On the wrist of an underwater arm, the yaw and roll housings lie one ahead of the other with a gap between. A piece on their left flank must join them, close the yaw cylinder and feed it with oil.

- Datum: the yaw axis; y to the rear, z up. Both flanks lie in one plane.
- Yaw housing: y = −50 to 18, z = −34 to 28. Its 36 mm bore is centred at (−21, 0), with an O-ring groove out to 43.2 mm.
- Roll housing: y = −153 to −71. A block stands on it above z = 21.
- M6 threads round the bore: y = −37.5 and −4.5, z = ±20. Others: (7, 8), (7, −27), (−92, 12), (−80, −42), (−128, 10), (−128, −44).
- The hose has an M5 elbow, pointing up at y = −21. The cylinder must also be bled.
- 207 bar. The hand's load bends the joint with 130 N m, shared with a like piece opposite.
- Seawater; 20 a year.

A single plate can do all of it, since both flanks are level. The oil decides its thickness: an M5 port in the top edge needs 8.5 mm, to leave 1.75 mm of wall on each side. I mill it from 7075 plate and hard-anodise it.

Over the bore the plate is a clamped disc. A round recess, 2.5 mm deep, sinks the bleed plug toward the bore's front edge and leaves 6 mm there. A disc as thin as that all over would bear 0.75 × 20.7 × (21.6/6)² = 200 MPa. Softer 6061 would have little left for peaks.

From the port a 2.5 mm hole runs down to meet a 3 mm hole, which enters the bore 15 mm above its axis. The M4 bleed hole enters near the bore's front edge.

The four screws round the bore are countersunk; the other six have plain 6.6 mm holes. Ahead of y = −58 the top edge steps down to z = 20 and passes under the block. The lower edge drops to z = −58 to reach the roll housing's lower screws.

CAD program (build123d, mm):

```python
"""Left side plate. y is measured from the yaw axis and z from the bore's axis, but x = 0 is the plane of the flanks, 53 mm left of the yaw axis.
The plate stands out from there toward -x, which is left as seen from ahead of the hand, looking back."""

from collections import namedtuple
from functools import cache
from math import radians, tan
from build123d import *

LEAD_IN = 0.5
PITCH_OF = {2.5: 0.45, 3: 0.5, 4: 0.7, 5: 0.8, 6: 1, 8: 1.25, 10: 1.5, 12: 1.75}
CLEAR = {3: 3.4, 4: 4.5, 5: 5.5, 6: 6.6, 8: 9, 12: 13.5}
RAMP = 30
MOUTH_ANGLE = 20
UNF_CONE = (15.7, 2.5, 12)
WristDrive = namedtuple("WristDrive", "name module teeth shift tip pocket rack_y half rack gaps")
YAW_DRIVE = WristDrive("Yaw", 2.5, 12, 0.4, 36, 36.5, 21, 53, 31.8, 7)
YAW_Y, YAW_Z, SIDE_T = (-50, 18), (-34, 28), 8.5
SIDE_CAP_SCREWS = [(y, z) for y in (-37.5, -4.5) for z in (-20, 20)]
SIDE_YAW_SCREWS, SIDE_ROLL_SCREWS = [(7, 8), (7, -27)], [(-92, 12), (-80, -42), (-128, 10), (-128, -44)]
NZ = (0, 0, -1)
CUT = Mode.SUBTRACT


def outline(*corners):
    """A sketch through corners (u, v), each rounded by a third value."""
    face = Face(Wire.make_polygon([(c[0], c[1], 0) for c in corners]))
    for u, v, r in [c for c in corners if len(c) > 2 and c[2]]:
        face = face.fillet_2d(r, [face.vertices().sort_by_distance((u, v, 0))[0]])
    return face


def disc(d, u=0, v=0):
    return Pos(u, v) * Face(Wire.make_circle(d / 2))


def along_x(sketch, x0, x1, mode=Mode.ADD):
    """Extrudes a sketch in (y, z)."""
    extrude(Plane.YZ.offset(x0) * sketch, abs(x1 - x0), dir=(x1 - x0, 0, 0), mode=mode)


def half_section(corners):
    """A sketch through corners (diameter, height): a third value chamfers the corner, or rounds it if negative."""
    points = []
    for before, corner, after in zip(corners[-1:] + corners[:-1], corners, corners[1:] + corners[:1]):
        here, size = Vector(corner[0] / 2, corner[1]), corner[2] if len(corner) > 2 else 0
        if size > 0:
            points += [tuple(here + (Vector(c[0] / 2, c[1]) - here).normalized() * size)[:2] for c in (before, after)]
        else:
            points.append((here.X, here.Y, -size))
    return outline(*points)


Bore = namedtuple("Bore", "kind at way d depth pitch", defaults=[0])
POINT, TAPER = {"blind": 140, "deep": 118}, {"cone": UNF_CONE[2], "ramp": RAMP, "mouth": MOUTH_ANGLE}


def through(at, way, d, depth):
    return [Bore("through", at, way, d, depth)]


def drilled(at, way, d, depth):
    return [Bore("deep" if depth > 11 * d else "blind", at, way, d, depth)]


def countersunk(at, way, size, depth):
    return [Bore("sink", at, way, 2.24 * size, 1.12 * size)] + through(at, way, CLEAR[size], depth)


def tapped(at, way, d, depth, pitch=0, core=None):
    """A blind thread over a deeper core hole; core = 0 where a passage of the core's size goes on."""
    pitch = pitch or PITCH_OF[d]
    core = depth + 2 * pitch if core is None else core
    return [Bore("tap", at, way, d, depth, pitch)] + ([Bore("blind", at, way, round((d - pitch) * 20) / 20, core)] if core else [])


def tapped_through(at, way, d, depth, pitch=0):
    return [Bore("tap through", at, way, d, depth, pitch or PITCH_OF[d])]


@cache
def hole_shape(kind, d, depth):
    lead = LEAD_IN if kind.startswith("seat") else 0
    tip = d / 2 / tan(radians(POINT[kind] / 2)) if kind in POINT else 0
    mouth = [(0, 0), (d + 2 * lead, 0), (d, lead)] if lead else [(0, 0), (d, 0)]
    corners = mouth + ([] if kind == "sink" else [(d - 2 * depth * tan(radians(TAPER.get(kind, 0))), depth)]) + [(0, depth + tip)]
    return Solid.revolve(Plane.XZ * half_section(corners), 360, Axis.Z)


def cut_holes(holes):
    for batch in dict.fromkeys((h.kind, h.way) for h in holes):
        add([Plane(h.at, z_dir=h.way).location * hole_shape(h.kind, h.d, h.depth) for h in holes if (h.kind, h.way) == batch], mode=CUT)


def table(*groups):
    """One list of holes from holes and lists of holes."""
    return [h for g in groups for h in ([g] if isinstance(g, Bore) else table(*g))]


YAW_RACK_Y = -YAW_DRIVE.rack_y
SIDE_RECESS = (24, 2.5, -36)  # the plug in its middle bleeds the yaw cylinder


def side_plan(side):
    step = -96 if side > 0 else -58  # the left one passes under the swivel block
    return outline((YAW_Y[1], YAW_Z[0] - 2, 5), (YAW_Y[1], YAW_Z[1], 5), (step, YAW_Z[1], 6), (step - 8, 20, 6), (-141, 20, 6), (-141, -58, 8), (-76, -58, 10), (-58, YAW_Z[0] - 2, 10))


def side_holes(side):
    outer, way, middle = side * SIDE_T, (-side, 0, 0), side * (SIDE_T - SIDE_RECESS[1]) / 2
    return table([countersunk((outer, y, z), way, 6, SIDE_T) for y, z in SIDE_CAP_SCREWS], [through((outer, y, z), way, CLEAR[6], SIDE_T) for y, z in SIDE_YAW_SCREWS + SIDE_ROLL_SCREWS],
                 tapped((side * SIDE_T / 2, YAW_RACK_Y, YAW_Z[1]), NZ, 5, 6.2), drilled((side * SIDE_T / 2, YAW_RACK_Y, YAW_Z[1]), NZ, 2.5, 14),
                 drilled((0, YAW_RACK_Y, 15), (side, 0, 0), 3, abs(middle) + 1.5), tapped_through((2 * middle, SIDE_RECESS[2], 0), way, 4, 2 * abs(middle)))


side = -1

with BuildPart() as piece:
    along_x(side_plan(side), 0, side * SIDE_T)
    along_x(disc(SIDE_RECESS[0], SIDE_RECESS[2], 0), side * SIDE_T, side * (SIDE_T - SIDE_RECESS[1]), CUT)
    cut_holes(side_holes(side))

result = piece.part
```
